- Two of these, with a foam pad, hang a camera tray of about 15 g under a small drone and keep rotor vibration, 135 Hz in hover, out of the picture.
- Heights from the underside of the tray's plate:
  - tray plate 0 to 1.0 mm, hole 3.0 mm
  - body plate 4.6 to 5.7 mm, hole 3.0 mm, at the top of a cup 5.6 mm wide
  - a circuit board at 11.0 mm, fitted after the dampers
- The tray should ring below 95 Hz.
- Fitted by hand from below, without tools or glue; must stay in through hard landings, where separate hooks limit the travel.
- 0 to 40 °C, outdoors.
- 100,000 a year.

Softness comes from a slim waist, 2.0 mm thick and 2.2 mm long. With silicone of 30 Shore A, about 1.1 MPa, it gives 1.1 × 3.1 / 2.2 = 1.6 N/mm along its length. Two under 15 g bounce at about 73 Hz and sway more slowly, an estimate still to be tested.

The rest holds the two plates. A 5.0 mm head carries the tray from below. Necks of 3.0 mm fill both holes, and 4.2 mm flanges face the plates across the gap, so the plates cannot slide onto the waist. Above the body plate a 4.2 mm barb tapers into a tail, 1.4 mm thick and 12 mm long. The fitter pulls the tail and the barb squeezes through.

The tail's length is for the fingers: when the barb meets the body plate, about 11 mm stands above it to grip. A tail of 3.2 mm would clear the circuit board upright, but less than 3 mm of it would stand above the plate, too short to pull by hand. Upright, the 12 mm tail ends 19.2 mm up, past the circuit board's place at 11.0 mm. So before the board goes on, the soft end is folded flat toward the drone's rear, in the 3.8 mm above the barb, and needs no trimming.

The part is round throughout. A press mould that parts along its axis frees every undercut but the 0.2 mm dimple under the head, and there the soft rubber slips off.

The part in build123d (millimetres):

```python
"""Damper, head down. The underside of the tray's plate is at z = 8.0."""

import math
from build123d import *

WALL = 1.1  # body plate
THIN = 1.0  # tray plate
TRAY_Z = (7.5, 10.3)
DAMPER_D = 5.0
DAMPER_NECK = 3.0
DIMPLE = 0.5
DAMPER_WAIST, DAMPER_FLANGE, DAMPER_TAIL = 2.0, (4.2, 0.6), (1.4, 12.0)  # the tail is drawn as moulded; fitted, it is folded under the circuit board
DAMPER_SEAT_Z = 12.6


def outline(corners, z=0.0, inset=0.0):
    """A closed wire at height z through corners (x, y, radius), moved inward by inset."""
    points = [Vector(c[0], c[1], z) for c in corners]
    count = len(points)
    sense = math.copysign(1, sum(points[i - 1].cross(points[i]).Z for i in range(count)))
    ends = []
    for i, (point, corner) in enumerate(zip(points, corners)):
        a, b = (point - points[i - 1]).normalized(), (points[(i + 1) % count] - point).normalized()
        bend = math.atan2(a.cross(b).Z, a.dot(b))
        point += Vector(-a.Y - b.Y, a.X + b.X) * (sense * inset / (1 + a.dot(b)))
        if len(corner) > 2 and corner[2]:
            r = max(corner[2] - inset * math.copysign(1, bend * sense), 0.2)
            back = r * math.tan(abs(bend) / 2)
            ends.append((point - a * back, point + (b - a).normalized() * (r / math.cos(bend / 2) - r), point + b * back))
        else:
            ends.append((point,))
    edges = []
    for here, after in zip(ends, ends[1:] + ends[:1]):
        if len(here) == 3:
            edges.append(Edge.make_three_point_arc(*here))
        edges.append(Edge.make_line(here[-1], after[0]))
    return Wire(edges)


def lathe(corners, x=0.0, y=0.0):
    """A profile (r, z, radius) revolved about the upright through x, y."""
    return Solid.revolve(Face(Plane.XZ * outline(corners)), 360, Axis.Z).translate((x, y, 0))


r, neck, waist, flange, tail = DAMPER_D / 2, DAMPER_NECK / 2, DAMPER_WAIST / 2, DAMPER_FLANGE[0] / 2, DAMPER_TAIL[0] / 2
head, top, thick = TRAY_Z[0] + DIMPLE, DAMPER_SEAT_Z + WALL, DAMPER_FLANGE[1]
low, high = head + THIN, DAMPER_SEAT_Z
with BuildPart() as damper:  # head, a flange on each side of the slim waist, barb, and the tail by which it is pulled in
    add(lathe([(0, head - 0.7), (0.4, head - 0.7), (0.6, head - 0.9), (r, head - 0.9, 0.4), (r, head), (neck, head), (neck, low), (flange, low), (flange, low + thick - 0.1), (waist, low + thick + 0.1, 0.3),
               (waist, high - thick - 0.1, 0.3), (flange, high - thick + 0.1), (flange, high), (neck, high), (neck, top), (flange, top), (flange, top + 0.5), (tail, top + 1.5), (tail, top + 1.5 + DAMPER_TAIL[1], 0.4), (0, top + 1.5 + DAMPER_TAIL[1])]))

result = damper.part
```
